The 20 litre chemical tank of a spraying drone is filled through a neck with a 96 mm outside thread, 3 mm pitch and 18 mm long, and needs a closure that a wet gloved hand can work. Measured from the closure's inner face, a flat gasket 84 × 95.5 mm lies between it and the neck and is pressed to 1.6 mm; at the centre it carries a bought M12 air valve with an 18 mm head above, a 12 × 1.5 mm O-ring under that head, and a thin nut 18 mm across flats below. The tank sees at most about 10 mbar of suction, 20,000 are needed yearly, and pesticide, sun and washing reach every face.

Suction of 10 mbar over the full 96 mm is only about 7 N, so chemicals and the hand set the design. PP-GF30 resists the liquids and keeps the thread stiff.

- The skirt is 18 mm deep, matching the neck's thread, with a wall of about 2.5 mm outside it. The top is 3 mm thick.
- Eighteen ribs bring the cap to 112 mm across, which gives a wet glove something to push against.
- A 12.2 mm hole takes the valve. Round it, a rebate 16 mm across and 1.2 mm deep squeezes the 1.5 mm O-ring by 0.3 mm, or 20%, while the valve's head rests on solid plastic.
- A collar 23 mm across rises 4 mm round that head.

The cap is injection moulded with a slightly tapered bore, then bored, relieved and threaded on a lathe. The mould therefore needs no unscrewing core.

The part in CadQuery (millimetres):

```python
"""Filler cap."""

import cadquery as cq

DRAFT = 1
NECK_D = 96
NECK_THREAD = 18
FILLER_RIBS = (18, 56)
FILLER_VENT = (12, 23, 7)
VENT_REBATE = (16, 1.2)

count, reach = FILLER_RIBS
bore, d, high = FILLER_VENT

# A ribbed cap whose inner face lies at Z = 0, open downward
part = (
    cq.Workplane("XZ")
    .polyline([(0, 3), (NECK_D / 2 + 2.3, 3), (NECK_D / 2 + 2.6, -NECK_THREAD), (0, -NECK_THREAD)])
    .close()
    .revolve(360, (0, 0, 0), (0, 1, 0))
    .edges(">Z")
    .fillet(3)
)

root = NECK_D / 2 + 1
rib = (
    cq.Workplane("XY", origin=((root + reach) / 2, 0, -NECK_THREAD))
    .sketch()
    .rect(reach - root, 2.8)
    .vertices()
    .fillet(1)
    .finalize()
    .extrude(NECK_THREAD, taper=DRAFT)
)
for k in range(count):
    part = part.union(rib.rotate((0, 0, 0), (0, 0, 1), 360 * k / count))

thread = cq.Workplane("XY", origin=(0, 0, -NECK_THREAD)).circle(NECK_D / 2).extrude(NECK_THREAD)
part = part.cut(thread)

# Vent collar, bore and rebate
collar = (
    cq.Workplane("XZ")
    .polyline([(d / 2 - 2, 3), (d / 2, 3), (d / 2 - 0.3, high), (d / 2 - 1.7, high)])
    .close()
    .revolve(360, (0, 0, 0), (0, 1, 0))
)
vent = cq.Workplane("XY").circle((bore + 0.2) / 2).extrude(3)
rebate = (
    cq.Workplane("XY", origin=(0, 0, 3 - VENT_REBATE[1]))
    .circle(VENT_REBATE[0] / 2)
    .extrude(VENT_REBATE[1])
)

result = part.union(collar).cut(vent).cut(rebate)
```
